- Closes a cable duct across the end of a moving carriage, and is the face that two rubber bumpers strike in a crash.
- Heights are from the carriage's underside, widths from its middle.
- The duct is open from 7 to 13 up, over the full 105 mm width.
- The carriage's end is solid up to 15, apart from a recess below the duct between -22 and 23; ribs 8.5 mm wide at both sides go on to 28. M3 threads sit at (±48, 16).
- Bumpers with 16 mm tips strike at (±31, 7) or (±36, 5) and press with up to 23 MPa. The cover must not be left dented.
- Walls of the base, from 50.5 to 52.5 out, rise 3 mm above the carriage's underside and must be cleared.
- Every millimetre of thickness shortens the carriage's stroke.
- 400 pieces a year.

Where a bumper lands, the cover is a strip that bridges the 6 mm duct. Taken as simply supported, at 1.5 mm thick its stress is 23 × 6²/8 × 6/1.5² = 276 MPa. 6061-T6 can yield from about 240 MPa. 7075-T6 yields near 480 MPa, so it stays flat at the same thickness and costs no more stroke.

The part is flat, so it is laser cut, tumbled and anodised. Its outline follows the carriage's end, to bear on solid metal above and below the duct where the bumpers land. Ears at both sides rise to 20 mm and hold the two screws, clear of the bumpers. Notches of 3 x 5 mm at the lower corners pass the base's walls with 1 mm at the side and 2 mm above. Corners are rounded to 0.8 mm.

The model, in OpenSCAD:

```openscad
/* Cable cover. Drawn lying flat. It bears on the carriage's left end above and below the duct, since the bumpers strike it. */

$fn = 96;
eps = 0.01;

CLEARANCE = 3.4;  // M3
BASE_W = 105;
CARRIAGE_W = BASE_W;
DECK_H = 15;
RIB_T = 8.5;
REBATE_W = 3;
REBATE_H = 5;
TOOL_Y = 48;
COVER_T = 1.5;
COVER_SCREW_Z = 16;
COVER_EAR_H = 20;
COVER_R = 0.8;

COVER_SCREWS = [for (x = [-TOOL_Y, TOOL_Y]) [x, COVER_SCREW_Z]];


// The carriage's channel, rebated to clear the base's walls.
module carriage_section(deck, top) {
    difference() {
        translate([-CARRIAGE_W / 2, 0])
            square([CARRIAGE_W, top]);
        translate([-CARRIAGE_W / 2 + RIB_T, deck])
            square([CARRIAGE_W - 2 * RIB_T, top]);
        for (x = [-CARRIAGE_W / 2, CARRIAGE_W / 2])
            translate([x, 0])
                square([2 * REBATE_W, 2 * REBATE_H], center = true);
    }
}

// Rounds inner and outer corners alike.
module fillet(r) {
    offset(r = r) offset(r = -2 * r) offset(delta = r) children();
}


difference() {
    linear_extrude(COVER_T)
        fillet(COVER_R)
            carriage_section(DECK_H, COVER_EAR_H);
    for (p = COVER_SCREWS)
        translate([p.x, p.y, -eps])
            cylinder(d = CLEARANCE, h = COVER_T + 2 * eps);
}
```
